On the front of a television-shaped speaker, a frame surrounds the screen and hides four screw wells, yet a repair shop must get it off undamaged with a thin blade. Its datum is the middle of the flat plate it lies on, which sits 2 mm deep in a cabinet mouth of 64.6 x 65.6 with 6.3 corners. The wells, 4.7 across, are at (±27, ±18), and holes of 2.3 through the 2 mm plate at (±27.5, ±27.5) can locate the frame. A 50 x 46 screen with 10 corners, centred on (0, 3), needs its edge covered, and a light guide with a 5.6 x 2.4 nose shows at (0, -25). A Bluetooth antenna works close behind; 100,000 are wanted yearly.

The antenna rules out metal and metallic paint, so the frame is moulded ABS under a pearl lacquer without metal. It is 2 mm thick, as deep as the mouth, so it stands proud of the cabinet's rim only by the thickness of its tape, 0.1 to 0.2 mm.

The 46 x 42 mm window laps the screen by 2 mm on every side, and a 1.2 mm bevel leads the eye in. The remaining border covers all four screw wells. Four 1.8 mm pegs drop into the plate's holes with 0.25 mm of play; they are only a coarse guide, since the cabinet's mouth, about 0.15 mm clear all round, stops the frame before they touch. Peelable tape on the unlacquered back holds.

For removal, a 6 mm wide notch is cut 1.5 mm into the bottom edge. Behind it a pocket runs 2 mm further in, through half the thickness, and leaves a 1 mm lip for the blade to lift. A slot 0.1 mm clear all round takes the light guide's nose.

The model, in CadQuery:

```python
"""Bezel. Frames the screen and hides the screws; a blade under the lip of the bottom notch peels it off its tape"""

import math
import cadquery as cq

WIDTH, HEIGHT, DEPTH = 67, 68, 34
CORNER_R = 7.5
RIM_R = 0.4
WALL = 2
ROOT_R = 0.5
DRAFT, FIT = 0.5, 0.1
ROW_Y = -25.9
LEDGE, LIP_PLAY, PLATE = 0.8, 0.15, 2
BEZEL_Z = DEPTH - PLATE
SCREEN_Y, SCREEN, SCREEN_R, SCREEN_BEVEL = 3, (46, 42), 8, 1.2
DOWEL_PITCH, DOWEL_D, PRY_W, PRY_NOTCH, PRY_POCKET = 55, 1.8, 6, 1.5, 3.5
LAMP_PITCH = 3.2
LAMP_H = 0.6
LAMP_D = 2.4
USB = (7.5, 2.4, 5)
PARTS_Y = ROW_Y + USB[1] / 2
LAMP_Y = PARTS_Y - LAMP_H / 2
SLOPE = math.tan(math.radians(DRAFT))


def rounded_rect(width, height, radius):
    return cq.Sketch().rect(width, height).vertices().fillet(radius)


def outline(inset, z=DEPTH):
    """The cabinet's drafted section at depth z, inset from its outside."""
    inset += (DEPTH - z) * SLOPE
    return rounded_rect(WIDTH - 2 * inset, HEIGHT - 2 * inset, CORNER_R - inset)


def pry_notch(reach, depth):
    """A notch that reaches so far into the bezel's bottom edge."""
    return (
        cq.Workplane("XY", origin=(0, WALL - LEDGE + LIP_PLAY - HEIGHT / 2, 0))
        .placeSketch(rounded_rect(PRY_W, 2 * reach, ROOT_R))
        .extrude(depth)
    )


screen = (
    cq.Workplane("XY", origin=(0, SCREEN_Y, 0))
    .placeSketch(rounded_rect(*SCREEN, SCREEN_R))
    .extrude(PLATE)
)
screen_rim = cq.selectors.BoxSelector(
    (-SCREEN[0] / 2 - 1, SCREEN_Y - SCREEN[1] / 2 - 1, PLATE - 0.1),
    (SCREEN[0] / 2 + 1, SCREEN_Y + SCREEN[1] / 2 + 1, PLATE + 0.1),
)
lamps = (
    cq.Workplane("XY", origin=(0, LAMP_Y, 0))
    .slot2D(LAMP_PITCH + LAMP_D + 2 * FIT, LAMP_D + 2 * FIT)
    .extrude(PLATE)
)
dowels = (
    cq.Workplane("XY")
    .rarray(DOWEL_PITCH, DOWEL_PITCH, 2, 2)
    .circle(DOWEL_D / 2)
    .extrude(-PLATE)
)

bezel = (
    cq.Workplane("XY")
    .placeSketch(outline(WALL - LEDGE + LIP_PLAY, BEZEL_Z))
    .extrude(PLATE, taper=1)
    .faces(">Z")
    .edges()
    .fillet(RIM_R)
    .cut(screen)
    .edges(screen_rim)
    .chamfer(SCREEN_BEVEL)
    .cut(lamps)
    .cut(pry_notch(PRY_NOTCH, PLATE))
    .cut(pry_notch(PRY_POCKET, PLATE / 2))
    .union(dowels)
    .faces("<Z")
    .edges()
    .chamfer(0.3)
)

result = bezel
```
